Operators write and rest instruments on a surface in front of a console whose two bays are together 1,070 mm wide, without the 20 mm end panel at each side. It lies on a steel frame 1,066 mm wide, whose front and back tubes are 25 mm wide. With the surface's back edge as datum, their centrelines are 12.5 and 382.5 mm forward. Each tube has three holes for 4.2 mm tapping screws from below, at the middle and 400 mm either side; the screws reach at most 14 mm above the tubes. The surface carries 300 N anywhere and should sag less than 1 mm. No screw may show, and no steel edge may meet the forearm. Two are needed a year.

A wooden surface is warm to the forearm and quiet under instruments. Veneered plywood, 18 mm thick, is sawn to 1,070 × 397 mm and varnished. That covers the width of the two bays and overhangs the steel frame by 2 mm at the front and at each side, so the arm meets wood.

The two tubes are 370 mm apart. With 300 N in the middle and only a 300 mm wide strip taking part, the sag is about 0.3 mm at a stiffness of 7,000 MPa.

Six blind pilot holes of 3 mm are drilled from below over the frame's holes. They are 15 mm deep to the drill's shoulder, so a screw reaching 14 mm does not bottom. About 2 mm of wood stays above the drill's point, and the upper face remains whole.

CAD program (build123d, mm):

```python
"""Desk top."""

import math
from collections import namedtuple
from build123d import *

Tube = namedtuple("Tube", "w h wall length start end", defaults=(0, 0))  # start, end: mitres in degrees
CENTRE = [(0, 0)]
CUT = Mode.SUBTRACT
HANGING = (Align.CENTER, Align.CENTER, Align.MAX)
DRILL_POINT = 118


def tan(degrees):
    return math.tan(math.radians(degrees))


def about(middle, size):
    return middle - size / 2, middle + size / 2


def size(span):
    return span[1] - span[0]


def grid(us, vs):
    return [(u, v) for u in us for v in vs]


def facing(points, way, across):
    return [Plane(point, x_dir=across, z_dir=way).location for point in points]


def under(z, points=CENTRE):
    return facing([(x, y, z) for x, y in points], (0, 0, -1), (1, 0, 0))


BAY_W = 535
STILE = 25
STILE_WALL = 2
DESK_T = 18
DESK_DEPTH = 397
DESK_FRONT = Tube(STILE, 30, STILE_WALL, 2 * BAY_W - 4 - STILE, 45, -45)
DESK_ARM = Tube(STILE, DESK_FRONT.h, STILE_WALL, DESK_DEPTH - 2 - 1.5 * STILE, 0, 45)
DESK_SCREW_X, DESK_PILOT = (-400, 0, 400), 3
DESK_RAIL_Y = (-STILE - DESK_ARM.length, -STILE / 2)


def block(xs, ys, zs, mode=Mode.ADD):
    with Locations((xs[0], ys[0], zs[0])):
        Box(size(xs), size(ys), size(zs), align=Align.MIN, mode=mode)


def bored(places, d, depth, lead_in=0):
    with Locations(*places):
        Cylinder(d / 2, depth, align=HANGING, mode=CUT)
        if lead_in:
            Cone(d / 2, d / 2 + lead_in, lead_in, align=HANGING, mode=CUT)


def drilled(places, d, depth):
    """Blind holes that end in the drill's point."""
    bored(places, d, depth)
    with Locations(*[place * Pos(0, 0, -depth) for place in places]):
        Cone(0, d / 2, d / 2 / tan(DRILL_POINT / 2), align=HANGING, mode=CUT)


with BuildPart() as desk_top:
    block(about(0, 2 * BAY_W), (-DESK_DEPTH, 0), (0, DESK_T))
    drilled(under(0, grid(DESK_SCREW_X, DESK_RAIL_Y)), DESK_PILOT, DESK_T - 3)

result = desk_top.part
```
